At the end of each drone arm, this piece holds a guard band level with the propellers. Taking radii from the hub axis and heights from the arm's centre plane, it stands on the arm's 8 mm wide top face at height 4 mm, held by one vertical M3 bolt at radius 420 mm with a nut on top, and it offers an upright face at radius 433 mm, where M3 bolts at heights 37 and 63 mm clamp a 7 mm wide hoop and the band. Blade tips sweep to radius 417 mm at height 49 mm and need 10 mm of air; a knock midway to the next arm pushes the band inward here with 25 N at height 50 mm. The yearly need is 18.

One bend joins the two faces, so the post is an L of 5052-H32, which bends well: laser-cut, bent once and tumbled, and the nose one is painted orange. It is 8 mm wide like its seat and 3 mm thick. The inner face then lies at 430 mm, 13 mm from the blades.

The knock bends it by 25 N x 44.5 mm = 1.11 N m. The weakest section is the foot beside its 3.4 mm hole, with 6.9 mm³. That makes 161 MPa, right at the 160 MPa at which the alloy yields, with no margin. An edge that strikes the post itself loads it harder; both are to be tested.

The foot runs 14 mm inward of its bolt, to 406 mm, so the bolt need only hold 1.11 / 0.014 = 79 N against tipping. The inner bend radius of 3 mm leaves the nut a flat seat. The upright ends at 70 mm, with 1.5 mm corners.

The part in build123d (millimetres):

```python
"""Band post."""

import math
from build123d import *

M3_LOOSE = 3.4
EXT_W = 8
TIP_BOLT = 420  # tightened to 0.6 N m only, since nothing props the hollow tube under its head
POST_R, POST_W, POST_T, POST_TOP, POST_TOE, POST_BEND = 430, 8, 3, 70, 406, 3
STRIP_CORNER = 1.5
BAND_Z = 50
PERF_PITCH = 6.5
BOLT_ROWS = (-2, 2)  # the lower bolt is the longer, and stands out past its nut
BAND_BOLTS = [BAND_Z + row * PERF_PITCH for row in BOLT_ROWS]
Z = Vector(0, 0, 1)


def arcs(corners, radii):
    """Start, middle and end of the arc that rounds each inner corner of a line of straights."""
    points, found = [Vector(c) for c in corners], []
    for before, corner, after, radius in zip(points, points[1:], points[2:], radii):
        back, on = (before - corner).normalized(), (after - corner).normalized()
        half = math.radians(back.get_angle(on)) / 2
        reach = radius / math.tan(half)
        found.append((corner + back * reach, corner + (back + on).normalized() * (radius / math.sin(half) - radius), corner + on * reach))
    return found


def strip_section(corners, inner_radii, thickness):
    """The edge view of a bent strip, in the XZ plane, about its middle line."""
    middle = [Vector(corners[0]), *[p for arc in arcs(corners, [r + thickness / 2 for r in inner_radii]) for p in arc], Vector(corners[-1])]
    lefts = [Z.cross(Vector(b) - Vector(a)).normalized() for a, b in zip(corners, corners[1:])]
    normals = [lefts[0], *[n for a, b in zip(lefts, lefts[1:]) for n in (a, (a + b).normalized(), b)], lefts[-1]]
    sides = [[p + n * (side * thickness / 2) for p, n in zip(middle, normals)] for side in (1, -1)]
    with BuildSketch(Plane.XZ) as section:
        with BuildLine():
            for side in sides:
                for i in range(0, len(side), 3):
                    Line(side[i], side[i + 1])
                for i in range(1, len(side) - 1, 3):
                    ThreePointArc(*side[i:i + 3])
            for end in (0, -1):
                Line(sides[0][end], sides[1][end])
        make_face()
    return section.sketch


def strip_ends(part, thickness):
    return [e for e in part.edges().filter_by(GeomType.LINE) if abs(e.length - thickness) < 1e-4]


def post_line():
    foot, upright = EXT_W / 2 + POST_T / 2, POST_R + POST_T / 2
    return [(POST_TOE, foot), (upright, foot), (upright, POST_TOP)], [POST_BEND]


def band_bolt_holes():
    return [Pos(POST_R + POST_T, 0, z) * Rot(0, 90, 0) for z in BAND_BOLTS]


with BuildPart() as post:
    extrude(strip_section(*post_line(), POST_T), amount=POST_W / 2, both=True)
    fillet(strip_ends(post, POST_T), STRIP_CORNER)
    with Locations((TIP_BOLT, 0, EXT_W / 2), *band_bolt_holes()):
        Cylinder(M3_LOOSE / 2, 8, mode=Mode.SUBTRACT)

result = post.part
```
